- Folding PH1 screwdriver at the rear of a pocket tool; swings 180° out through the handle's top.
- Datum: its pivot, driver folded; x toward the handle's front, y up.
- Barrel 4.97 mm; gap between wall and washer 3.3 mm.
- The handle ends at x -7.2. Open, the tip must stand 30 mm or more beyond it.
- Lock tooth in the handle, sprung up toward the pivot: its end is 5.4 mm below the axis, from x -1.65 to 0.2, with the front flank tapered 6°. It must hold the driver open and press it shut.
- Folded, the driver rests on a hub of 2.7 mm radius at (10.5, -5.5).
- The handle's back is at y 9.2, dipping to y 7 at x 13 to 20 for a fingernail.
- 2 N·m, turning a screw or forced shut.
- Pocket sweat; 60,000 a year.

Flutes, nail horn and lock profile in one small piece suit metal injection moulding at this volume. The material is 420 stainless, hardened to about 50 HRC, with the bore ground afterwards. The flutes open along the mould's pull: the flanks that run with the pull lean 1°, so that the two wings between them thin toward the rim by about 0.015 mm a side. With a lean of 1.5° the other way, these wings would be about 0.02 mm a side wider at the rim than at the root, and would lock in the mould.

The body is 3.2 mm thick, with 0.05 mm each side in its gap. The shank is 4.4 mm wide, and 2 N·m twists it to about 200 MPa (2,000 ÷ (0.225 × 4.4 × 3.2²)). The fluted point is much thinner and needs a test at that torque. The tip lies 42.2 mm from the pivot, 35 mm clear of the handle.

The tang has three zones for the tooth: a ramp that presses the driver shut, a 6.5 mm radius to ride on, and a notch. The notch's floor is at 5.0 mm, 0.4 mm short of the tooth's end, so the tooth wedges between shoulder and tapered flank without bottoming. The horn rises about 0.25 mm above the handle's back, where a nail catches it.

The model, in FreeCAD:

```python
"""Cross driver."""

from math import cos, radians, sin, tan

import FreeCAD as App
import Part
from FreeCAD import Vector

BORE = 5
CROSS_T = 3.2
PIN_AT = Vector(10.5, -5.5, 0)
CAM_R, CAM_FLOOR, CAM_STOP, CAM_START = 6.5, 5, 1.65, 245  # the tang's round, the floor of its notches, its shoulder, and where the round begins
TOOTH_Y, TOOTH_FRONT, TOOTH_TAPER = 5.4, 0.2, 6  # the lock's tooth, which wedges between the shoulder and a flank of this taper
NOTCH = [(CAM_STOP, CAM_FLOOR, 0.2), *[(-TOOTH_FRONT - (y - TOOTH_Y) * tan(radians(TOOTH_TAPER)), y, 0.2) for y in (CAM_FLOOR, CAM_R)]]
HUB_R = 2.7  # the folded driver lies on this hub in the handle, and the lock's tooth presses it shut by a ramp
BELLY_Y = PIN_AT.y + HUB_R
BELLY = [(-1.2, -CAM_FLOOR, 0.3), (3, -CAM_FLOOR, 3), (7.5, BELLY_Y, 3), (12.4, BELLY_Y, 2.5)]
SHANK_W, SHANK_Y, CROSS_L = 4.4, 0.3, 42.2
CHAMFER_X, CHAMFER = 15.6, 0.4  # along the shank
CROSS_DRIVER = [(14.5, SHANK_Y - SHANK_W / 2, 4), (CROSS_L, SHANK_Y - SHANK_W / 2, 0), (CROSS_L, SHANK_Y + SHANK_W / 2, 0),
                (12.4, SHANK_Y + SHANK_W / 2, 3.2), (12.4, 7.4, 3), (14.4, 9.5, 0.4), (CAM_STOP, 9, 0.5)]
POINT_R, POINT_ANGLE, WING_R = 0.63, 26.5, 1.5  # Phillips PH1
CROSS_POINT = [(35.5, 2.9), (38.3, 1.7), (CROSS_L - (WING_R - POINT_R) / tan(radians(POINT_ANGLE)), WING_R), (CROSS_L, POINT_R)]  # x and radius
FLUTE = [(35.5, 2, 3), (38.8, 0.45, 0.85), (CROSS_L, 0.27, 0.5)]  # x, half the width of a wing, and the core's radius
DRAFT = 1  # degrees; the wings that stand along the mould's pull, z, thin toward the rim


def polar(radius, angle):
    return radius * cos(radians(angle)), radius * sin(radians(angle))


def driver_outline(corners):
    """A driver's outline, closed by its tang: the lock's notch, the round and the ramp."""
    corners = [*BELLY, *corners, *NOTCH[:2]]
    start, end = Vector(*polar(CAM_R, CAM_START), 0), Vector(*NOTCH[2][:2], 0)
    points = [start, *[Vector(x, y, 0) for x, y, _ in corners], end]
    edges = []
    at = start
    for before, corner, after, (_, _, radius) in zip(points, points[1:], points[2:], corners):
        if radius == 0:
            edges.append(Part.LineSegment(at, corner).toShape())
            at = corner
            continue
        u, v = (before - corner).normalize(), (after - corner).normalize()
        half = u.getAngle(v) / 2
        first, last = [corner + d * (radius / tan(half)) for d in (u, v)]
        middle = corner + (u + v).normalize() * (radius / sin(half) - radius)
        edges.append(Part.LineSegment(at, first).toShape())
        edges.append(Part.Arc(first, middle, last).toShape())
        at = last
    edges.append(Part.LineSegment(at, end).toShape())
    edges.append(Part.Arc(end, Vector(-CAM_R, 0, 0), start).toShape())
    return Part.Wire(edges)


shank_axis = Vector(0, SHANK_Y, 0)

sections = []
for x, half, core in FLUTE:
    root = core * 2**0.5 - half
    rim = half - (half + 4 - root) * tan(radians(DRAFT))
    corners = [(half, root), (root, half), (half + 4, half), (half + 4, half + 4), (rim, half + 4)]
    sections.append(Part.makePolygon([Vector(x, SHANK_Y + y, z) for y, z in [*corners, corners[0]]]))
flute = Part.makeLoft(sections, True, True)
quarter = [flute, flute.mirror(shank_axis, Vector(0, 0, 1))]

driver = Part.Face(driver_outline(CROSS_DRIVER)).extrude(Vector(0, 0, CROSS_T))
driver.translate(Vector(0, 0, -CROSS_T / 2))
driver = driver.cut(Part.makeCylinder(BORE / 2, CROSS_T, Vector(0, 0, -CROSS_T / 2)))

profile = [*CROSS_POINT, (CROSS_L, SHANK_W), (CROSS_POINT[0][0], SHANK_W), CROSS_POINT[0]]
point = Part.Face(Part.makePolygon([Vector(x, SHANK_Y + r, 0) for x, r in profile]))
point = point.revolve(shank_axis, Vector(1, 0, 0), 360)
point.rotate(shank_axis, Vector(1, 0, 0), 45)  # the seam falls in a flute, not on a wing
driver = driver.cut(point)

for y in (SHANK_Y - SHANK_W / 2, SHANK_Y + SHANK_W / 2):
    for z in (-CROSS_T / 2, CROSS_T / 2):
        diamond = [(y + CHAMFER, z), (y, z + CHAMFER), (y - CHAMFER, z), (y, z - CHAMFER), (y + CHAMFER, z)]
        chamfer = Part.Face(Part.makePolygon([Vector(CHAMFER_X, *p) for p in diamond]))
        driver = driver.cut(chamfer.extrude(Vector(CROSS_L, 0, 0)))

for q in [*quarter, *[q.mirror(shank_axis, Vector(0, 1, 0)) for q in quarter]]:
    driver = driver.cut(q)

result = driver
Part.show(result)
```
